Each wheel of a small outdoor robot bolts to a hub, and this is the piece between the hub's steel boss and the rim. We need 160 a year.

All sizes are about the wheel's axis. The boss has a 35 mm pilot that also centres the rim, and behind it a 39 mm shoulder. The rim's web is flat over 90 mm inside its cup, with a 35.4 mm bore and four M8 bolts on a 70 mm circle. The bolts come from outside and their nuts sit on the boss's side. The drive gives 12 N m, or up to 20 if the wheel jams. A bump loads the wheel with 500 N, and a side skid on two wheels tips it with about 30 N m. The rim must seat flat, or the wheel wobbles. Mud and water get everywhere here.

The rim needs a flat face with four holes, joined to a steel boss for good. I cut it from 4.76 mm S235 plate by laser and weld it to the boss. Turning boss and flange from one bar would waste most of the bar.

It is a 68 mm square with 9 mm corners, and the bolts sit in those corners. That puts metal where the bolts pull, and the corners reach 44 mm from the axis, inside the rim's flat. The holes are 8.5 mm.

The 35.6 mm bore slips over the pilot and the plate rests on the 39 mm shoulder. The weld goes on that side only, so no bead lies under the rim. As it cools it draws the corners toward the boss, so the flange is welded while bolted to a thick flat plate with a hole for the pilot. Its face is checked before coating, and skimmed on the lathe if it isn't flat and square to the boss's bore within 0.1 mm. The nuts still clear the weld, as the bolts stand 15.5 mm outside the shoulder. Flange and boss are powder coated together after welding. That covers the weld, but powder can't be trusted to fill the 0.3 mm gap round the pilot on the rim's side, so the gap gets sealant, wiped flush, before the rim goes on.

The model, in CadQuery:

```python
"""Hub flange. Welded to the boss on its inner face, so that the rim seats flat."""

import cadquery as cq

CLEAR = {3: 3.4, 5: 5.5, 6: 6.6, 8: 8.5}
HUB_FLANGE, HUB_FLANGE_T, HUB_FLANGE_R, HUB_FLANGE_BORE = 68, 4.76, 9, 35.6
BOLT_CIRCLE = 70

result = (
    cq.Workplane("XY")
    .rect(HUB_FLANGE, HUB_FLANGE)
    .extrude(HUB_FLANGE_T)
    .edges("|Z")
    .fillet(HUB_FLANGE_R)
    .faces(">Z")
    .workplane(origin=(0, 0, HUB_FLANGE_T))
    .hole(HUB_FLANGE_BORE)
    .faces(">Z")
    .workplane(origin=(0, 0, HUB_FLANGE_T))
    .polarArray(BOLT_CIRCLE / 2, 45, 360, 4)
    .hole(CLEAR[8])
)
```
